A microscope's tilting joint is locked by turning a nut, and this part is what the hand pushes to turn it. It goes into the side of the nut's 11 mm hub, square to the hub's axis. Measured from that axis, the blind hole is 7 mm wide from the surface down to 2 mm, then threaded M6 x 0.75 to 3 mm past the axis. A push of 100 N at the end must give at least 5 N m and do no damage. It's handled daily indoors, on a brass instrument with a lacquered finish; 200 are needed a year.

For 5 N m from 100 N the tip must be at least 50 mm from the hub's axis; I take 58 mm. The lever is turned in one piece from free-cutting brass bar and lacquered to match the stand.

The thread alone can't take the bending. Its relief is 4.95 mm thick, and 100 N x 56 mm there would mean 470 MPa. So a plain 6.96 mm seat fills the 7 mm mouth of the hole, and its shoulder, screwed hard against the step in the hole, takes about half of the bending. The step is a ring only 0.48 mm wide under the shoulder. With one half of it, 4.9 mm², pressed to 300 MPa, where the brass yields, it pushes back with 1470 N, 2.07 mm off the lever's axis, and so takes 3040 of the 5600 N mm. The relief is left 2560 N mm and a pull of 1470 N, which make 215 + 76 = 291 MPa. That is all but yield, so in brass the lever isn't safe from damage. It must be turned from quenched and tempered 42CrMo4 steel instead, which yields above 650 MPa and would bear even the 470, and be brass-plated under its lacquer. A loose lever would rock in its 0.04 mm of play and bend the thread, so it must be kept tight. Where the seat leaves the hub the stress is 100 x 52.5 / 33.1 = 159 MPa, against roughly 300 MPa at yield for typical half-hard bar.

From there the lever widens to 11 mm at its end, which gives the fingers a grip and keeps the hub end the most stressed part outside. The end is rounded by 4 mm. The thread stops 0.2 mm short of the end of the tapped length, so the shoulder seats first.

The part in FreeCAD (millimetres):

```python
"""Clamp lever."""

import math
import FreeCAD as App
import Part
from FreeCAD import Vector

PLAY = 0.04  # of the seat in its hole, on the diameter
LEVER_L = 58
LEVER_SEAT = 7
HUB_D = 11
LEVER_THREAD = 6
LEVER_SHOULDER = 2
LEVER_TIP = -2.8


def stud(d, pitch, shoulder, tip):
    """Corners of a male thread, from its relief at the shoulder to its chamfered tip."""
    way, root = math.copysign(1, tip - shoulder), d / 2 - 0.7 * pitch
    relief = shoulder + way * max(1.6 * pitch, 1)
    return [(root, shoulder), (root, relief), (d / 2, relief), (d / 2, tip - way * pitch / 2), (d / 2 - pitch / 2, tip)]


seat = (LEVER_SEAT - PLAY) / 2
end_r = 5.5
fillet = 4

# Rounding between the tapered grip and the flat end
lean = math.atan2(end_r - seat, LEVER_L - HUB_D / 2)
half = (math.pi / 2 - lean) / 2
setback = fillet / math.tan(half)
grip_end = (end_r - setback * math.sin(lean), LEVER_L - setback * math.cos(lean))
arc_mid = (end_r - setback + fillet * math.cos(half), LEVER_L - fillet + fillet * math.sin(half))
flat_end = (end_r - setback, LEVER_L)

points = [
    flat_end,
    (0, LEVER_L),
    (0, LEVER_TIP),
    *stud(LEVER_THREAD, 0.75, LEVER_SHOULDER, LEVER_TIP)[::-1],
    (seat, LEVER_SHOULDER),
    (seat, HUB_D / 2),
    grip_end,
]
outline = Part.makePolygon([Vector(x, 0, z) for x, z in points])
rounding = Part.Arc(*[Vector(x, 0, z) for x, z in (grip_end, arc_mid, flat_end)]).toShape()
section = Part.Face(Part.Wire([*outline.Edges, rounding]))
lever = section.revolve(Vector(0, 0, 0), Vector(0, 0, 1), 360)

result = lever
Part.show(result)
```
